The base plate of a sack gripper that hangs under a robot's wrist; 120 a year. Light weight counts.

Datum: its middle.

- It hangs on two plates on edge, at y = ±82.5, each with M8 threads at x = ±105 and ±140.
- Four posts, 20 × 60, hang below at (±282, ±160), with M8 threads 18 either side in y.
- Cylinder hangers below at (−45, −125) and (45, 125), M6, ±8 in y.
- On top in the middle a cylinder, M6 on 34 × 34; its Ø20 extension passes through.
- Guide bushings, Ø21, at (±112, 0), with four M4 on Ø32.
- Hoses pass at (±140, −116), M12 × 1 plugs at (±120, −160). A cable clip needs M5 in the −y edge at x = 109.
- Load: a 50 kg sack on the posts, 2.5 times that in a stop.
- Sack: 800 × 500; the plate stays within it.

Most of the gripper meets here, so a flat plate with many holes is the simplest carrier. It is 590 × 380 × 12 mm of aluminium 6061, cut by laser, then drilled and tapped. In steel the same plate would weigh about 21 kg instead of 7.

The length reaches just past the posts. In a stop each end carries 613 N, 142 mm beyond the last screws of the hanging plates. That is 87 N m on a section which the holes reduce to 330 × 12 mm, or 11 MPa, with about 0.15 mm of sag.

The 12 mm also lets an M5 thread sit in the edge with 3.5 mm on each side. Hoses pass through two Ø32 holes, the cylinder's extension through Ø24, and the bushings through Ø21.5.

The part in FreeCAD (millimetres):

```python
"""The gripper's base plate; the origin is the middle of its underside, and z points up."""

import math
import FreeCAD as App
import Part
from FreeCAD import Vector

CLEAR = {3: 3.4, 4: 4.5, 5: 5.5, 6: 6.6, 8: 9, 10: 11, 12: 13.5, 16: 17.5, 20: 22}


def circle(count, d, start=0):
    """Points evenly spaced on a bolt circle."""
    return [polar(d / 2, start + 360 * k / count) for k in range(count)]


def polar(r, angle):
    return r * math.cos(math.radians(angle)), r * math.sin(math.radians(angle))


def corners(x, y):
    return [(-x, -y), (x, -y), (x, y), (-x, y)]


def shifted(points, dx=0, dy=0):
    return [(x + dx, y + dy) for x, y in points]


MOUNT_W = 180
SIDE_T = 15
SIDE_SCREWS = (-140, -105, 105, 140)  # M8
DECK_L = 590
DECK_W = 380
DECK_T = 12
HOSE_WAYS, HOSE_WAY_D = [(-140, -116), (140, -116)], 32
SWITCH_PLUGS, SWITCH_PLUG = [(-120, -160), (120, -160)], (12, 1, 32, 22)  # two switches plug in at the plate: thread and its pitch, length above and below
LOOM_SCREW_X = 109
LOOM_TAP = 15
LEG_T = 20
LEG_X = 272
LEG_SCREWS = (-18, 18)
COMB_Y = 160
LEVER_X = -45
CYLINDER_PIVOT = (-125, 2040)
HANGER_SCREWS = (-8, 8)
GUIDE_X = 112
BUSHING_WAY = 21.5
BUSHING_SCREWS = circle(4, 32, 45)  # M4
PRESS_SCREWS = corners(17, 17)  # M6
PILLAR_WAY = 24


def rods(z0, z1, points, d):
    """Upright cylinders between two heights."""
    return [Part.makeCylinder(d / 2, abs(z1 - z0), Vector(x, y, min(z0, z1))) for x, y in points]


def both(half):
    return -half, half


SIDE_FEET = [(x, y) for x in SIDE_SCREWS for y in both((MOUNT_W - SIDE_T) / 2)]
LEG_FEET = [(x, y + dy) for x, y in corners(LEG_X + LEG_T / 2, COMB_Y) for dy in LEG_SCREWS]
HANGER_FEET = [(side * LEVER_X, side * CYLINDER_PIVOT[0] + dy) for side in (1, -1) for dy in HANGER_SCREWS]
GUIDES = [(x, 0) for x in both(GUIDE_X)]
BUSHING_FEET = [p for at in GUIDES for p in shifted(BUSHING_SCREWS, *at)]

piece = Part.makeBox(DECK_L, DECK_W, DECK_T, Vector(-DECK_L / 2, -DECK_W / 2, 0))
piece = piece.makeFillet(3, [e for e in piece.Edges if e.BoundBox.ZLength > DECK_T / 2])

bores = rods(0, DECK_T, HOSE_WAYS, HOSE_WAY_D)
bores += rods(0, DECK_T, [(0, 0)], PILLAR_WAY)
bores += rods(0, DECK_T, GUIDES, BUSHING_WAY)
bores += rods(0, DECK_T, SIDE_FEET + LEG_FEET, CLEAR[8])
bores += rods(0, DECK_T, HANGER_FEET + PRESS_SCREWS, CLEAR[6])
bores += rods(0, DECK_T, BUSHING_FEET, 4)
bores += rods(0, DECK_T, SWITCH_PLUGS, SWITCH_PLUG[0])
bores.append(Part.makeCylinder(5 / 2, LOOM_TAP, Vector(LOOM_SCREW_X, -DECK_W / 2, DECK_T / 2), Vector(0, 1, 0)))

result = piece.cut(bores)
Part.show(result)
```
